Job: open and shut the water in a garden tap by a quarter turn. Take the ball's centre as datum.

Two soft seat rings with 9 mm bores hold it from both sides along the pipe. They touch it out to a radius of 5.44 mm round the pipe's axis, and any sharp edge would cut them. The stem drives it from above with a tongue 3 mm wide and 9.5 mm long, whose foot is 5.8 mm above the centre. In the shut position the ball must be free to slide along the pipe on that tongue, so that pressure seats it. It is put in through an M18 x 1 internal thread, 16.9 mm at its crests.

It works in water at up to 60 °C and 25 bar at test. Turning takes up to 1.5 N m, or 5 N m if it has ever seized. Yearly need: 100,000.

The ball is turned from brass CW617N, then drilled, slotted, polished and chromed, because its surface is half of the seal.

At 16.5 mm it passes the thread's crests with 0.4 mm to spare. The 9 mm bore matches the seats. The ends are cut flat at 13.4 mm, and the edges between flat and sphere are rounded 0.5 mm, since they sweep across the seats at every turn.

The slot runs square to the bore, so it lies along the pipe when the tap is shut and lets the ball slide. It is 3.1 mm wide, 0.1 mm more than the tongue. Its floor, 5.55 mm above the centre, is a compromise: 0.11 mm clear of the seats' contact, 1.05 mm of metal over the bore, and 0.25 mm under the tongue. The tongue bites 2.3 mm deep in the middle but only 0.9 mm at its ends. That serves normal turning; 5 N m on a seized ball may mark the slot.

The part in CadQuery (millimetres):

```python
"""Ball. Bore along z; the slot is on its +y side and runs along x."""

import cadquery as cq

BORE = 9
BALL_D, BALL_LENGTH, PORT_ROUND = 16.5, 13.4, 0.5
SLOT_W, SLOT_FLOOR = 3.1, 5.55  # the slot runs out clear of the seats' dishes

slot = (
    cq.Workplane("XY", origin=(0, SLOT_FLOOR, 0))
    .box(BALL_D, BALL_D, SLOT_W, centered=(True, False, True))
)

ball = (
    cq.Workplane("XY")
    .sphere(BALL_D / 2)
    .intersect(cq.Workplane("XY").cylinder(BALL_LENGTH, BALL_D))
    .faces("|Z")
    .edges()
    .fillet(PORT_ROUND)
    .faces(">Z")
    .workplane()
    .hole(BORE)
    .cut(slot)
)

result = ball
```
